- Pivot for one pair of swinging blades on a mower's rotor.
- Two blades side by side, each 4 mm thick with a 16.5 mm hole, must swing freely on it.
- An M10 bolt passes through and clamps the sleeve between two steel lugs. The lugs must not pinch the blades.
- Each blade pulls outward with about 0.9 kN at 3,600 rpm, and kicks back when it hits a stone.
- No grease; sand and wet grass get in.
- It is a wear part, changed with the blades using hand tools.
- 12 in a machine, 3,600 a year, plus spares.

The sleeve takes the wear that would otherwise ruin bolt and lugs. It is C45, drilled and parted from bright bar and then hardened, which suits a small round part wanted in thousands.

- Outside 16 mm: 0.5 mm play in the blade's hole, so grit doesn't jam it. Each blade presses on it with 900 / (16 × 4) = 14 MPa.
- Bore 10.2 mm: close on the M10 bolt, so the sleeve can't shift far off centre.
- Length 9.2 mm: two blades of 4 mm and three gaps of 0.4. The bolt's clamping force goes through the sleeve and leaves the blades loose.
- The outer edges have 0.4 mm chamfers, so the blades slip on.

The part in build123d (millimetres):

```python
"""Flail sleeve."""

from build123d import *

UP = (Align.CENTER, Align.CENTER, Align.MIN)
BLADE_T = 4
BLADE_PLAY = 0.4
SLEEVE_D, SLEEVE_BORE, SLEEVE_L = 16, 10.2, 2 * BLADE_T + 3 * BLADE_PLAY


def sleeve(outside, bore, length):
    with BuildPart() as tube:
        Cylinder(outside / 2, length, align=UP)
        Cylinder(bore / 2, length, align=UP, mode=Mode.SUBTRACT)
    return tube.part


outside = SLEEVE_D
bore = SLEEVE_BORE
length = SLEEVE_L

with BuildPart() as tube:
    add(sleeve(outside, bore, length))
    chamfer(tube.edges().filter_by(GeomType.CIRCLE).group_by(SortBy.RADIUS)[-1], 0.4)

result = tube.part
```
